Joins two neighbouring AA cells in series at one end of a toy's battery bay.

- Cells lie side by side at 14.8 mm pitch and are 49.2 to 50.5 mm long.
- Datum: the middle of the cells' length. The contact's back stands 28 mm from it, and contacts of the same kind face the cells' other ends.
- Stops in the bay halt a cell's end at 25.5 mm from the datum.
- The bay is 16.4 mm deep. The contact slides into a slot about 1 mm wide, between stems that stand 28 mm apart, and is glued to the wall behind it.
- Each cell needs at least 2 N of pressure, through jolts and many changes of cells.
- Current: 2 A running, 6 A at most. Damp air.
- Quantity: 200,000 a year.

Cells differ by up to 1.3 mm in length, so the contact has to be a spring as well as a conductor. Stainless 301 strip, three-quarter hard, 0.25 mm thick and nickel-plated, does both and stands damp. A progressive die punches and bends it in one pass.

The plate is 27.4 x 14.9 mm and fits between the stems. Before each cell a tongue is folded up from its lower edge, with an inside radius of 0.75 mm. The fold reaches 0.75 + 0.25 = 1 mm below the plate, so the contact stands 15.9 mm high in the 16.4 mm bay. Above the fold, 10.6 mm of tongue leans out by 14°, so that its tip stands 23.5 mm from the datum. The longest cell pushes it back by 1.75 mm, the shortest by 1.1 mm. While the glue holds the plate flat, a tongue has about 2.7 N/mm, and that takes about 4.7 N and 3 N.

The tongue tapers from 8 to 3.5 mm, which spreads the bending along its length. In the fold, 4.7 N × 10.9 mm on 8 x 0.25 mm gives about 615 MPa, and its curve makes that about 680 MPa on the inside. The bay's stops end the stroke at 2 mm and about 780 MPa. The strip yields at about 930 MPa, so the tongue takes no set.

A tongue cut free in a window in the plate would save the fold, but its root would hang on a strip only 1.4 mm high, below the window. With 6 N at 9.4 mm, half the moment, 28 N mm, would twist this strip on each side, at about 1,090 MPa in shear, and the steel yields at about 540. The glue behind it would have to bear about 20 MPa in peel for as long as the cells are in, which is too much to rely on. Once it let go, the longest cell would bend the contact for good, and the shortest would get less than 2 N.

The fold leaves the plate whole. If the glue lets go, the plate bends a little too. The tongues then still have about 2.1 N/mm, and press the shortest cell with 2.1 × 1.1 = 2.3 N.

The outermost cells have a terminal contact at their other end. Its designer is asked for the same tongue, with the same fold, 10.6 mm above it and the tip 23.5 mm from the datum.

The model, in build123d:

```python
"""Bridge contact. Its back lies on z = 0, 28 mm from the datum, and +z points to the cells.
The origin is midway between the two cells, level with the bottom of the tongues' folds, and +y points into the bay."""

import math
from build123d import *

DRAFT = 1.0
BAY_ROOF = 98.4
CELL_PITCH = 14.8
CONTACT_T = 0.25


def spot(axis, u, v, w):
    """The point that lies w along the axis, and at u, v across it."""
    return Vector(*{"x": (w, u, v), "y": (u, w, v), "z": (u, v, w)}[axis])


def rect(u0, u1, v0, v1, r=0):
    return [(u0, v0, r), (u1, v0, r), (u1, v1, r), (u0, v1, r)]


def flipped(corners, side):
    return [(side * c[0], *c[1:]) for c in corners]


def both_sides(corners):
    """A half outline and its mirror image, as one."""
    return [c for c in corners if c[0]] + flipped([c for c in corners if c[0]], -1)[::-1]


def moved_in(corners, inset):
    """The corners (u, v, radius) of an outline that is moved inward by inset."""
    points = [Vector(c[0], c[1]) for c in corners]
    turn = math.copysign(1, sum(a.cross(b).Z for a, b in zip(points, points[1:] + points[:1])))
    moved = []
    for k, (p, c) in enumerate(zip(points, corners)):
        a, b = (p - points[k - 1]).normalized(), (points[(k + 1) % len(points)] - p).normalized()
        p += Vector(-a.Y - b.Y, a.X + b.X) * (inset * turn / (1 + a.dot(b)))
        moved.append((p.X, p.Y, max(c[2] - math.copysign(1, a.cross(b).Z * turn) * inset, 0.3) if len(c) > 2 and c[2] else 0))
    return moved


def contour(corners, w=0, axis="z", inset=0):
    """A closed outline through corners (u, v) or (u, v, radius), moved inward by inset."""
    points, bends = [Vector(c[0], c[1]) for c in corners], []
    for k, (u, v, r) in enumerate(moved_in(corners, inset)):
        a, b = (points[k] - points[k - 1]).normalized(), (points[(k + 1) % len(points)] - points[k]).normalized()
        p, run = Vector(u, v), r * abs(a.cross(b).Z) / (1 + a.dot(b))
        bends.append([p - a * run, p + (b - a).normalized() * (math.hypot(r, run) - r), p + b * run] if r else [p])
    bends = [[spot(axis, p.X, p.Y, w) for p in bend] for bend in bends]
    edges = []
    for bend, after in zip(bends, bends[1:] + bends[:1]):
        edges += [Edge.make_three_point_arc(*bend)] if len(bend) > 1 else []
        edges += [Edge.make_line(bend[-1], after[0])] if (after[0] - bend[-1]).length > 1e-5 else []
    return Wire(edges)


def taper(a, b, draft):
    """How far a wall from a to b leans in. Walls up to 3 mm stand straight."""
    return abs(b - a) * math.tan(math.radians((DRAFT if abs(b - a) > 3.01 else 0) if draft is None else draft))


def slab(corners, a, b, axis="z", draft=None, inset=0):
    """A prism from a to b that narrows toward b."""
    lean = taper(a, b, draft)
    if not lean:
        return Solid.extrude(Face(contour(corners, a, axis, inset)), spot(axis, 0, 0, b - a))
    return Solid.make_loft([contour(corners, a, axis, inset), contour(corners, b, axis, inset + lean)], ruled=True)


def peg(d, at, a, b, axis="z", draft=None):
    """A round prism from a to b that narrows toward b."""
    lean, plane = taper(a, b, draft), Plane(spot(axis, *at[:2], a), z_dir=spot(axis, 0, 0, b - a))
    return Solid.make_cone(d / 2, d / 2 - lean, abs(b - a), plane) if lean else Solid.make_cylinder(d / 2, abs(b - a), plane)


def pad(*sizes, **options):
    add(slab(*sizes, **options))


def holes(d, places, a, b, axis="z", draft=0):
    add([peg(d, at, a, b, axis, draft) for at in places], mode=Mode.SUBTRACT)


TAB = (3, 104)  # width and top of a solder tab, which this contact doesn't have
CONTACT_H, TONGUE_W, TONGUE_TIP, TONGUE_L, TONGUE_ANGLE, TONGUE_R, CONTACT_GAP = 15.9, 8, 3.5, 10.6, 13.8, 0.75, 1.1
TONGUE_ROOT = TONGUE_R + CONTACT_T  # the plate's lower edge, from which the tongues are folded up

CONTACT_FOOT = BAY_ROOF - 0.1 - CONTACT_H
middles = (-CELL_PITCH / 2, CELL_PITCH / 2)
tab = False

side = CELL_PITCH / 2 - CONTACT_GAP
turn, centre = math.radians(180 - TONGUE_ANGLE), (TONGUE_ROOT, TONGUE_R + CONTACT_T)
arc = lambda r, t: Vector(0, centre[0] - r * math.sin(t), centre[1] - r * math.cos(t))
inner, outer = ([arc(r, t) for t in (0, turn / 2, turn)] for r in (TONGUE_R, TONGUE_R + CONTACT_T))
bend = Face(Wire([Edge.make_three_point_arc(*inner), Edge.make_line(inner[2], outer[2]), Edge.make_three_point_arc(*outer[::-1]), Edge.make_line(outer[0], inner[0])]))
blade = slab(both_sides([(TONGUE_W / 2, 0), (TONGUE_TIP / 2, TONGUE_L)]), 0, CONTACT_T).moved(Pos(inner[2]) * Rot(TONGUE_ANGLE, 0, 0))
with BuildPart() as strip_part:
    pad(rect(middles[0] - side, middles[-1] + side, TONGUE_ROOT, CONTACT_H), 0, CONTACT_T)
    for x in middles:
        add([Solid.extrude(bend, (TONGUE_W, 0, 0)).moved(Pos(x - TONGUE_W / 2, 0, 0)), blade.moved(Pos(x, 0, 0))])
    if tab:
        pad(rect(-TAB[0] / 2, TAB[0] / 2, CONTACT_H, TAB[1] - CONTACT_FOOT), 0, CONTACT_T)
    holes(1.6, [(middles[0], TAB[1] - CONTACT_FOOT - 1.6 if tab else CONTACT_H - 1.8)], 0, CONTACT_T)

result = strip_part.part
```
